The last axis of a robot wrist turns on one crossed roller bearing. I need the piece that clamps the bearing's inner ring on the hollow spindle and also takes the push of a bevel gear behind it.

Datum: the rear face of the bearing. The bearing is 60 x 76 x 8 mm; its inner ring reaches 67.2 mm in diameter, and the outer ring, which stands still, begins at 68.8 mm. The spindle has an M58 x 1.5 thread, from about 2.4 to 9.5 mm behind the datum. The gear's hub, 54 mm inside and 64 mm outside, ends 10 mm behind the datum and must be backed there. The housing bore round it all is 70 mm.

The gear pushes with about 160 N at the peak torque of 15 N m, in both directions of turning. The room is greased. It is tightened on the bench, before the spindle goes into the housing. Make 400 a year.

The nut fills the space between gear and bearing, so it is 10 mm long and both end faces work: one clamps the ring, the other backs the hub. The clamping face and the M58 x 1.5 thread are turned in one setting, which keeps them square.

The outside is 68 mm, 1 mm clear of the housing all round. A 1 mm chamfer brings the clamping face down to 66 mm, so it presses on the inner ring and cannot touch the outer one. On the other side it meets the hub between 58 and 64 mm.

The gear's 160 N is small for a thread of this size; tightening decides the strength. C45, blackened, is ample. Nothing in the nut's shape keeps it from working loose as the axis reverses, so it goes on with medium thread locker, on a thread free of grease.

There is no room for a hexagon. Four holes, 4 mm wide and 2 mm deep, at quarter turns round the rim take a hook spanner on the bench. They stop short of the thread in a 5 mm wall.

The model, in build123d:

```python
"""J6 lock nut. Z runs forward along the spindle's axis: the gear's hub ends at z = 50, and the bearing's rear face, the datum, is at z = 60."""

import math
from typing import NamedTuple
from build123d import *

def polar(r, angle):
    return r * math.cos(math.radians(angle)), r * math.sin(math.radians(angle))


def radial_face(r, angle, z):
    return Plane((*polar(r, angle), z), (0, 0, 1), (*polar(1, angle), 0))


class Pocket(NamedTuple):
    """A milled face, recess or bore: all within the outline goes, from `over` above the face to `depth` below it."""
    face: Plane
    outline: list
    depth: float = 0
    over: float = 0
    lead: float = 0  # chamfer at the mouth of a bore


class Holes(NamedTuple):
    """Drilled holes, tapped if they have a pitch; `sink` is a counterbore's diameter and depth."""
    face: Plane
    at: list
    d: float
    depth: float
    pitch: float = 0
    through: bool = False
    sink: tuple = ()
    over: float = 0


J6_NUT_THREAD = (58, 1.5)
J6_NUT_D = 68
J6_NUT_AT = 50
J6_BEARING_AT = 60
J6_NUT_HOLES = [Holes(radial_face(J6_NUT_D / 2, angle, (J6_NUT_AT + J6_BEARING_AT) / 2), [(0, 0)], 4, 2) for angle in range(0, 360, 90)]  # for a hook spanner


def arcs(outline, inset=0):
    """Centre, radius, start angle and sweep of each arc of an outline that is drawn in by inset."""
    normals = [math.atan2(y1 - y0, x1 - x0) - math.acos((r0 - r1) / math.hypot(x1 - x0, y1 - y0)) for (x0, y0, r0), (x1, y1, r1) in zip(outline, outline[1:] + outline[:1])]
    return [(x, y, r - inset, a, (b - a) % math.tau if r > 0 else -((a - b) % math.tau)) for (x, y, r), a, b in zip(outline, normals[-1:] + normals, normals)]


def profile(outline, inset=0):
    if len(outline) == 1:
        return Wire.make_circle(outline[0][2] - inset, Plane((*outline[0][:2], 0)))
    bends = [[Vector(x + r * math.cos(a + sweep * f), y + r * math.sin(a + sweep * f)) for f in (0, 0.5, 1)] for x, y, r, a, sweep in arcs(outline, inset)]
    return Wire([edge for bend, following in zip(bends, bends[1:] + bends[:1]) for edge in (Edge.make_three_point_arc(*bend), Edge.make_line(bend[2], following[0]))])


def prism(outline, plane, low, high, inset=0):
    return Solid.extrude(plane.offset(low) * Face(profile(outline, inset)), plane.z_dir * (high - low))


def turned(points, plane=Plane.XY):
    """A solid of revolution about the plane's normal, from points (radius, height) or (radius, height, fillet)."""
    face = Face(Wire.make_polygon([(r, 0, z) for r, z, *_ in points]))
    for r, z, radius in (p for p in points if len(p) == 3):
        face = face.fillet_2d(radius, [face.vertices().sort_by_distance((r, 0, z))[0]])
    return plane * Solid.revolve(face, 360, Axis.Z)


def drill_depth(holes):
    """How deep the drill's full diameter goes."""
    return holes.depth + (0.3 if holes.through else 3 * holes.pitch)


def cutters(feature):
    """What the tools take away for a Pocket or for Holes."""
    if isinstance(feature, Pocket):
        if not feature.lead:
            return [prism(feature.outline, feature.face, -feature.depth, feature.over)]
        r = feature.outline[0][2]
        return [turned([(0, -feature.depth), (r, -feature.depth), (r, -feature.lead), (r + feature.lead, 0), (0, 0)], feature.face)]
    r, core, end = feature.d / 2, (feature.d - feature.pitch) / 2, -drill_depth(feature)
    tip = [(0, end), (r, end)] if feature.through else [(0, end - 0.6 * core), (core, end), *([(core, -feature.depth), (r, -feature.depth)] if feature.pitch else [])]
    mouth = [(r, -feature.sink[1]), (feature.sink[0] / 2, -feature.sink[1]), (feature.sink[0] / 2, feature.over)] if feature.sink else [(r, feature.over)]
    hole = turned([*tip, *mouth, (0, feature.over)])
    return [feature.face.location * Pos(x, y) * hole for x, y in feature.at]


def machine(*features):
    for feature in features:
        add(cutters(feature), mode=Mode.SUBTRACT)


J6_NUT_PROFILE = [(J6_NUT_THREAD[0] / 2, J6_NUT_AT), (J6_NUT_D / 2 - 1, J6_NUT_AT), (J6_NUT_D / 2, J6_NUT_AT + 1), (J6_NUT_D / 2, J6_BEARING_AT - 1),
                  (J6_NUT_D / 2 - 1, J6_BEARING_AT), (J6_NUT_THREAD[0] / 2, J6_BEARING_AT)]

with BuildPart() as nut:
    add(turned(J6_NUT_PROFILE))
    machine(*J6_NUT_HOLES)

result = nut.part
```
